Two wrist joints of a robot arm stand 27.6 mm apart, face to face, and a hollow link has to join them and pass their cable. The datum face lies 1 mm from the first joint's housing, which turns against the link with a felt ring in that gap. At the datum face, the first joint's hub enters the link by 9 mm with a diameter of 66.9 mm; at 26.6 mm begins the second joint's mouth, 67 mm wide and 9 mm deep. Hub and mouth are each joined by six radial M3 screws, 4.5 mm in from the face, at 20, 90, 150, 210, 270 and 330°, the hub having the threads and the mouth countersunk holes; a 9 mm wide rubber band of 75 mm outside diameter covers each ring of screws on a 73 mm seat. The link takes 28 Nm, outdoors, five a year.

One end of the link has to be a mouth and the other a spigot. Both are round and must run true, so I turn it from hollow aluminium bar in two chuckings and paint it, with mouth and spigot masked: 0.05 mm of paint on the spigot would take up all its play.

The mouth is bored to 67 mm and its outside cut to 73 mm for the band. That leaves a 3 mm wall with countersunk holes for the hub's screws. The spigot is 66.9 mm across and 8.7 mm long, so it stops short of the bottom of its mouth and the faces meet.

Behind the spigot's surface the wall is 6 mm, which gives the M3 threads twice their diameter. 28 Nm at 33.5 mm radius is 836 N, or 139 N a screw. The bore of 55 mm leaves the cable free.

One screw of each ring stands 10° out of step, so the link fits at one angle only.

CAD program (build123d, mm):

```python
"""Wrist extension.

z = 0 is the datum face, and the link runs from it toward -z; angles count anticlockwise as seen from the first joint.
"""

from collections import namedtuple
from math import cos, hypot, radians, sin, tan
from types import SimpleNamespace as Sizes
from build123d import *

WRIST_OFFSET = 133.3
LARGE = Sizes(
    name="Large", d=116, wall=5, axis=62.5, branch=75, branch_d=114, blend=4, rim=37, top=68, dome=19, cap_wall=2.5, window=(44, 18),
    band=12, seat=112, band_d=115, spigot=104, screw=4, screws=8, screw_length=10, lip=8, boss=(50.5, 5.5), pocket=7, cap_screws=(50, 130, 230, 310), panels=(180,),
    # inside
    reducer=(110, 6, 28), reducer_pcd=102, face=-6, output=(76, 48), output_pcd=62, reducer_screw=35, reducer_screws=12, hub_screw=12, hub_screws=16, hub_web=4.5,
    flange=34, ledge=(91, 47), sleeve=(88, 76, 71), bearing=(25, 37, 7), bearing_name="6805", collar=30, shaft_end=24, shaft_bore=20,
    stator=(45, 38, 68), plate=79, pillar_pcd=82, pillar=23, star=(30, 22, 92.5), solenoid=(27, 14), spring=(34, 140), flats=22.4, circlip=(22.9, 1.2),
    ring=44.5, pole=2, reader=18.4, air_gap=0.7,
    tube=(19.05, 1.5), journal=18, bush=21, pcb=98, socket=(28, 39), motor_plug=15.6, wire=1.4, cable=4.5, seal=(55.7, 2.5), rated=108, peak=150)
SMALL = Sizes(
    name="Small", d=76, wall=4, axis=49, branch=50.7, branch_d=74.5, blend=3, rim=25, top=52, dome=12, cap_wall=2, window=(26, 12),
    band=9, seat=73, band_d=75, spigot=67, screw=3, screws=6, screw_length=8, lip=6, boss=(32.5, 3.7), pocket=6.2, cap_screws=(60, 180, 300), panels=(150, 210),
    # inside
    reducer=(70, 5, 22), reducer_pcd=64, face=-1.5, output=(50, 32), output_pcd=41, reducer_screw=30, reducer_screws=6, hub_screw=10, hub_screws=8, hub_web=3.5,
    flange=27, ledge=(57.5, 39), sleeve=(56, 44, 50), bearing=(17, 26, 5), bearing_name="6803", collar=21.5, shaft_end=16, shaft_bore=13.5,
    stator=(28, 31, 47), plate=56, pillar_pcd=50, pillar=21, star=(21, 15, 67.5), solenoid=(18.5, 10), spring=(22, 40), flats=15.1, circlip=(15.2, 1),
    ring=29, pole=1.28, reader=11.25, air_gap=0.5,
    tube=(12.7, 1.2), journal=12, bush=14.5, pcb=65, socket=(19, 26), motor_plug=9.8, wire=1, cable=3, seal=(36.4, 2), rated=11, peak=28)
PLAY = 0.1
ODD_SCREW = 10
ELBOW_DROP = 68
FOREARM_OFFSET = LARGE.branch - ELBOW_DROP
EXTENSION = WRIST_OFFSET - FOREARM_OFFSET - SMALL.axis - SMALL.branch
PITCH = {3: 0.5, 4: 0.7, 5: 0.8, 6: 1, 8: 1.25, 10: 1.5, 12: 1.75}
CLEAR = {3: 3.4, 4: 4.5, 5: 5.5, 6: 6.6, 8: 9, 10: 11}
TAP_DRILL = {3: 2.5, 4: 3.3, 5: 4.2, 6: 5, 8: 6.8, 10: 8.5, 12: 10.5}
SUNK = 0.25


def polar(r, angle, *z):
    return (r * cos(radians(angle)), r * sin(radians(angle)), *z)


def around(count, start=0):
    return [start + 360 * k / count for k in range(count)]


def outline(points, plane=Plane.XY):
    """A sketch through points; a third number rounds that corner."""
    spots, turns = [Vector(*p[:2]) for p in points], []
    for k, (at, p) in enumerate(zip(spots, points)):
        a, b = ((other - at).normalized() for other in (spots[k - 1], spots[(k + 1) % len(spots)]))
        half, radius = radians(a.get_angle(b)) / 2, p[2] if len(p) == 3 else 0
        turns.append([at + a * radius / tan(half), at + (a + b).normalized() * (radius / sin(half) - radius), at + b * radius / tan(half)] if radius else [at])
    edges = []
    for turn, following in zip(turns, turns[1:] + turns[:1]):
        edges += [Edge.make_three_point_arc(*turn)] if len(turn) == 3 else []
        edges.append(Edge.make_line(turn[-1], following[0]))
    face = Face(Wire(edges))
    return plane * (face if face.normal_at().Z > 0 else -face)


def turned(points):
    """Half a section (radius, height) to revolve about z; a third number chamfers that corner."""
    path = []
    for k, (r, z, *size) in enumerate(points):
        for other in (points[k - 1], points[(k + 1) % len(points)]) if size else ():
            share = size[0] / hypot(other[0] - r, other[1] - z)
            path.append((r + (other[0] - r) * share, z + (other[1] - z) * share))
        path += [] if size else [(r, z)]
    return outline(path, Plane.XZ)


Bore = namedtuple("Bore", "at along d depth tap tap_depth sink ream fine", defaults=(0, 0, 0, 0, 0))


def tapped(at, along, size, length, through=False, fine=0):
    """fine is the pitch of a fine thread."""
    return Bore(at, along, size - fine if fine else TAP_DRILL[size], length + (0 if through else 3 * PITCH[size]), size, length, fine=fine)


def drill(bores):
    """Takes drilled, tapped and countersunk holes out of the part that is being built."""
    cutters = []
    for b in bores:
        r, mouth = b.d / 2, (b.tap or b.ream or b.d) / 2
        side = [(b.sink / 2 + 0.3, -1), (b.sink / 2 + 0.3, -0.3), (mouth, b.sink / 2 - mouth)] if b.sink else [(mouth, -1)]
        side += [(mouth, b.tap_depth), (r, b.tap_depth), (r, b.depth)] if 0 < b.tap_depth < b.depth else [(mouth, b.depth)]
        cutters.append(Plane(b.at, z_dir=b.along) * Solid.revolve(turned([(0, -1), *side, (0, b.depth)]), 360, Axis.Z))
    add(cutters, mode=Mode.SUBTRACT)


def point(place, *xyz):
    return [round(v, 4) for v in (place * Pos(*xyz)).position]


def direction(place, *xyz):
    return [round(v, 6) for v in (place * Pos(*xyz)).position - place.position]


def mouth_angles(j):
    return [a - ODD_SCREW * (k == 0) for k, a in enumerate(around(j.screws, 180 / j.screws))]


def mouth_holes(j, at=Location()):
    """The countersunk holes under a band; the mouth's end face is z = 0 and it opens toward +z."""
    r = j.seat / 2
    return [Bore(point(at, *polar(r, a, -j.band / 2)), direction(at, *polar(-1, a, 0)), CLEAR[j.screw], r - j.spigot / 2 + 1,
                 sink=round(2.24 * j.screw + 2 * SUNK, 2)) for a in mouth_angles(j)]


def spigot_holes(j, at=Location(), through=True):
    return [tapped(point(at, *polar(j.spigot / 2, a, -j.band / 2)), direction(at, *polar(-1, a, 0)), j.screw, j.lip + 0.5 * through, through) for a in mouth_angles(j)]


def extension_holes():
    return mouth_holes(SMALL) + spigot_holes(SMALL, Pos(0, 0, -EXTENSION))


j, r = SMALL, (SMALL.spigot - PLAY) / 2
with BuildPart() as part:
    revolve(turned([(j.spigot / 2, 0, 0.4), (j.seat / 2, 0), (j.seat / 2, -j.band), (j.band_d / 2, -j.band), (j.band_d / 2, -EXTENSION), (r, -EXTENSION),
                    (r, -EXTENSION - j.band + 0.3, 0.6), (r - j.lip, -EXTENSION - j.band + 0.3), (r - j.lip, -j.band), (j.spigot / 2, -j.band)]), Axis.Z)
    drill(extension_holes())

result = part.part
```
